Each of the 400 pneumatic grippers built in a year must carry its type name where a fitter can read it. The place is a flat, anodised aluminium face, 66 mm wide. Measured from the rear edge, the first 41 mm are free; two mounting holes follow. Oily fingers and oil mist reach this face, at 5 to 60 °C.

Oil mist would soak into paper, so the label is polyester film with its own adhesive. It needs no holes or recess in the face.

The film is 0.1 mm thick and cut to 29 x 16 mm, which gives a line of type room to be read at arm's length. Its 16 mm height fits easily within the free 41 mm.

The corners are rounded to 2.5 mm, because a sharp corner is where a label starts to lift when it is wiped.

The model, in build123d:

```python
"""Label."""

from build123d import *

LABEL_W = 29
LABEL_H = 16
LABEL_R = 2.5
LABEL_T = 0.1

with BuildPart() as label:
    with BuildSketch():
        RectangleRounded(LABEL_W, LABEL_H, LABEL_R)
    extrude(amount=LABEL_T)

result = label.part
```
